- Joins a drone's folding arm to its frame fork at all four corners, two of them upside down. 120,000 a year.
- Datum: x outward from the frame's stop face, y toward the lock, z along the hinge.
- Hinge: 10 mm bolt at x 0, y −30. Fork faces at z ±29.2; each side takes a 12 mm bush with 0.95 mm flange, a 0.2 mm shim, picked from 0.1 to 0.5 mm to suit each casting, and 0.05 mm play. The arm folds by 114° toward −y, where it meets the edge of the fork's floor at (−13.5, −43).
- Tube: 50 mm outside, starting at x 60, cross-drilled at x 118.
- Lock lever: 8 mm pivot sleeve at (62, 42); rests at y 35 when shut, stops at 112° open.
- Lock link: pulls 1 kN on a hook of the frame, which reaches y 47 and which the open link must pass over. Its 4 mm rider pin, at (38, 39) when shut, must be lifted as the lever opens. Its spring hooks on a 4 mm pin at (6, 35.5).
- Safety leaf: seat at y 31.5, M3 screws at x 116.5 and 126.5.
- An 18 mm harness passes through.
- Lift: 320 N at x 748. Outdoors, washed daily.

One fitting for four corners must be the same above and below z = 0, so every lock feature lies on that plane or is doubled about it. At this volume it is die-cast in A380, with slides for the inside and for the pockets on the hinge's side; only the tube seat and the holes for hinge, lock and screws are machined.

A block 56 mm high fills the fork between bushes and shims. It runs into a 58 mm sleeve, bored 50.2 mm from x 60 to 140, which gives the tube 80 mm of bond and two M5 screws. The sleeve is weakest at x 60, where it is only 55.2 mm outside: the lift makes 320 × 0.688 = 220 N m, about 42 MPa, a quarter of A380's yield of 160 MPa.

A ramp 6.4 mm thick rises to y 51.2 and carries the rider up as the lever opens. A horn stops the lever at 112°, and a rib carries it when shut. Pockets thin the block's faces. The passage's mouth is flared, because the harness slides there as the arm folds.

The model, in build123d:

```python
"""Arm root."""

import functools
import math
from build123d import *

DRAFT = 1.5
PITCH = {3: 0.5, 4: 0.7, 5: 0.8, 6: 1.0, 8: 1.25}  # ISO 261 coarse threads
SIDES = (1, -1)
TUBE_D = 50
TUBE_START = 60
HINGE_Y = -30
HINGE_BUSH_D = 12
HINGE_BARREL_D = 22
ROOT_HALF_W, ROOT_HALF_H, ROOT_BLOCK, ROOT_LENGTH, SLEEVE_D = 31, 28, 58, 140, 58
ROOT_SCREW_X, ROOT_SCREW_Z = 118, 31
LOCK_PIVOT = (62, 42)
LOCK_OPEN = 112
LOCK_ANCHOR = (6, 35.5)
RIDER_D = 4
LOCK_RAMP = [(1, 28), (34.5, 28), (34.5, 43), (29, 46.8), (22, 50), (12, 51.2), (1, 51.2)]  # lifts the open link over the hook
SAFETY_FOOT = (112, 31.5)
SAFETY_SCREWS = (116.5, 126.5)
HEEL_Y = -36.9  # meets the edge of the fork's floor when folded
LEVER_IN = 35
LEVER_SLOT = 11
ADD = Mode.ADD
CUT = Mode.SUBTRACT
Y = Vector(0, 1, 0)
Z = Vector(0, 0, 1)


def sin(angle):
    return math.sin(math.radians(angle))


def tan(angle):
    return math.tan(math.radians(angle))


def spot(frame, *point):
    """A point of a frame, seen from outside it."""
    return (frame * Pos(*point)).position


def corner_arc(before, corner, after, radius):
    """Start, middle and end of the arc that rounds a corner."""
    a, b = (before - corner).normalized(), (after - corner).normalized()
    half = a.get_angle(b) / 2
    return corner + a * (radius / tan(half)), corner + (a + b).normalized() * (radius / sin(half) - radius), corner + b * (radius / tan(half))


def outline(points, radius, inset=0.0):
    """Sketch of an anticlockwise polygon with round corners; a third number is that corner's own radius."""
    corners = [Vector(*p[:2]) for p in points]
    moved, radii = [], []
    for k, corner in enumerate(corners):
        a, b = (corner - corners[k - 1]).normalized(), (corners[(k + 1) % len(corners)] - corner).normalized()
        moved.append(corner + Z.cross(a + b) * (inset / (1 + a.dot(b))))
        radii.append(max((points[k][2] if len(points[k]) > 2 else radius) - inset * math.copysign(1, a.cross(b).Z), 0.6))
    arcs = [corner_arc(moved[k - 1], p, moved[(k + 1) % len(moved)], radii[k]) for k, p in enumerate(moved)]
    return Face(Wire([e for k, arc in enumerate(arcs) for e in (Edge.make_line(arcs[k - 1][2], arc[0]), Edge.make_three_point_arc(*arc))]))


def rect(x0, x1, y0, y1, radius, inset=0.0):
    (x0, x1), (y0, y1) = sorted((x0, x1)), sorted((y0, y1))
    return outline([(x0, y0), (x1, y0), (x1, y1), (x0, y1)], radius, inset)


def panel(width, height, radius, inset=0.0):
    return rect(-width / 2, width / 2, -height / 2, height / 2, radius, inset)


def polygon(points):
    return Face(Wire.make_polygon([Vector(*p) for p in points]))


def pad(sketch, start, end, on=Plane.XY, draft=DRAFT, mode=ADD):
    """Extrudes a sketch between two heights over a plane; it narrows from start to end by the draft."""
    sketch = sketch if sketch.normal_at().Z > 0 else -sketch
    prism = extrude(sketch, abs(end - start), taper=draft, mode=Mode.PRIVATE).solid()
    add(on.location * Pos(0, 0, start) * (prism if end > start else prism.mirror(Plane.XY)), mode=mode)


def turned(profile, on=Plane.XY, at=(0, 0), mode=ADD):
    """Revolves a profile of (radius, height) about a plane's normal."""
    add(on.location * Pos(*at) * revolve(polygon([(r, 0, z) for r, z in profile]), Axis.Z, mode=Mode.PRIVATE).solid(), mode=mode)


def posts(spots, d, start, end, on=Plane.XY, draft=DRAFT, mode=ADD):
    """A pattern of round bosses, or cored holes, d across at start."""
    top = d / 2 - abs(end - start) * tan(draft)
    post = revolve(polygon([(0, 0, start), (d / 2, 0, start), (top, 0, end), (0, 0, end)]), Axis.Z, mode=Mode.PRIVATE).solid()
    add([on.location * Pos(*at) * post for at in spots], mode=mode)


def rod(d, start, end, on=Plane.XY, at=(0, 0), mode=ADD):
    posts([at], d, start, end, on, 0, mode)


def block(x0, x1, y0, y1, z0, z1, mode=ADD):
    pad(polygon([(x0, y0), (x1, y0), (x1, y1), (x0, y1)]), z0, z1, draft=0, mode=mode)


def stack(levels, mode=ADD):
    """Lofts facets through (height or place, sketch)."""
    loft([(at if isinstance(at, Location) else Pos(0, 0, at)) * sketch for at, sketch in levels], ruled=True, mode=mode)


def hole(at, along, d, depth, **more):
    return {"at": Vector(at), "along": Vector(along), "d": d, "depth": depth, **more}


def tapped(at, along, size, length):
    return hole(at, along, round(size - PITCH[size], 1), length + 3 * PITCH[size], tap=size, tap_depth=length)


def drill(holes):
    """Cuts drilled, reamed, countersunk and tapped holes."""
    for h in holes:
        r, depth = h.get("ream", h["d"]) / 2, h["depth"]
        mouth = [(r, -1)]
        if "tap" in h:
            mouth = [(h["tap"] / 2, -1), (h["tap"] / 2, h["tap_depth"]), (r, h["tap_depth"])]
        if "countersink" in h:
            mouth = [(h["countersink"] / 2, -1), (h["countersink"] / 2, 0), (r, h["countersink"] / 2 - r)]
        turned([(0, -1), *mouth, (r, depth), (0, depth)], Plane(h["at"], z_dir=h["along"]), mode=CUT)


SIDE = Plane.XZ


def root_passage():
    return rect(-15, 25.5, -23, 23, 8)


def lever_horn():
    """The open lever's roof lands on this."""
    near, far = (spot(Pos(*LOCK_PIVOT) * Rot(0, 0, LOCK_OPEN), LEVER_SLOT - 0.25, v) for v in (2.5, 9))
    return [(far.X, 28), (near.X + 1, 28), (near.X, near.Y), (far.X, far.Y)]


@functools.cache
def arm_root_casting():
    w, h, r = ROOT_HALF_W, ROOT_HALF_H, SLEEVE_D / 2
    with BuildPart() as root:
        for up in SIDES:
            pad(rect(-6, ROOT_BLOCK, -w, w, 4), 0, up * h)
        block(-10, 0, -40, 40, -40, 40, mode=CUT)  # the stop face
        turned([(0, 56), (h - 1, 56), (h - 0.5, ROOT_BLOCK + 1), (r, ROOT_BLOCK + 14), (r, ROOT_LENGTH - 8), (r + 1, ROOT_LENGTH - 7), (r + 1, ROOT_LENGTH - 1),
                (r, ROOT_LENGTH), (0, ROOT_LENGTH)], Plane.YZ)
        for up in SIDES:
            posts([(0, HINGE_Y)], HINGE_BARREL_D, 0, up * h)
            pad(outline([(LOCK_PIVOT[0] + u, v) for u, v in ((-7.5, 17), (26, 17), (26, 29.5), (6, LEVER_IN + 0.5), (6, 42), (-6, 42), (-7.5, 31))], 2), 0, up * 3.2)
            pad(Pos(*LOCK_PIVOT) * panel(14, 14, 4), 0, up * 9)
            pad(rect(100, 106, 20, LEVER_IN + 0.35, 1.5), 0, up * 17)  # the shut lever lies on this
            pad(outline(lever_horn(), 0.8), 0, up * 3.2)
            pad(outline(LOCK_RAMP, 2), 0, up * 3.2)
            pad(rect(SAFETY_FOOT[0], ROOT_LENGTH - 9, 26, SAFETY_FOOT[1], 1), 0, up * 5, draft=1)
            posts([(ROOT_SCREW_X, 0)], 12, up * 24, up * ROOT_SCREW_Z)
            pad(rect(-3, 9.5, -20.2, -15, 1), up * h, up * (h - 3), draft=5, mode=CUT)  # clears the fork's corner
            for x in (11.2, 26.4, 41.6):
                pad(rect(x, x + 12.2, -12, 24, 3), up * h, up * (h - 2.5), draft=5, mode=CUT)
            for span in ((11.2, 15.2), (20.2, 35.5), (38.5, 53.8)):
                pad(rect(*span, up * 1.5, up * 24, 1.8), w + 1, 18.5, SIDE, draft=2, mode=CUT)
        pad(rect(15.5, 19.9, -25, 25, 1), w - 1.5, -HEEL_Y, SIDE)
        pad(root_passage(), -1, TUBE_START - 4, Plane.YZ, draft=1, mode=CUT)
        stack([(Plane.YZ.offset(x).location, rect(y, 0, -z, z, r)) for x, y, z, r in ((-1, -18.7, 22.6, 3), (7, -18.5, 22.4, 3), (15, -14.4, 21.8, 7))], CUT)  # flared for the harness
        turned([(0, TUBE_START - 4), (22, TUBE_START - 4), (22.5, TUBE_START), (23.8, TUBE_START), (24.7, ROOT_LENGTH), (0, ROOT_LENGTH)], Plane.YZ, mode=CUT)
        for up in SIDES:
            posts([(0, HINGE_Y)], HINGE_BUSH_D - 0.6, up * h, 0, draft=1, mode=CUT)
            posts([LOCK_PIVOT], 7.4, up * 9, 0, mode=CUT)
    return root.part


def arm_root_holes():
    return [hole((0, HINGE_Y, ROOT_HALF_H), -Z, HINGE_BUSH_D - 0.3, 2 * ROOT_HALF_H + 2, ream=HINGE_BUSH_D),
            hole((*LOCK_PIVOT, 9), -Z, 7.8, 20, ream=8), hole((*LOCK_ANCHOR, 3.2), -Z, RIDER_D, 8),
            *(tapped((x, SAFETY_FOOT[1], 0), -Y, 3, 7.5) for x in SAFETY_SCREWS),
            *(tapped((ROOT_SCREW_X, 0, up * ROOT_SCREW_Z), -up * Z, 5, 9) for up in SIDES)]


with BuildPart() as root:
    add(arm_root_casting())
    rod(TUBE_D + 0.2, TUBE_START, ROOT_LENGTH, Plane.YZ, mode=CUT)
    drill(arm_root_holes())

result = root.part
```
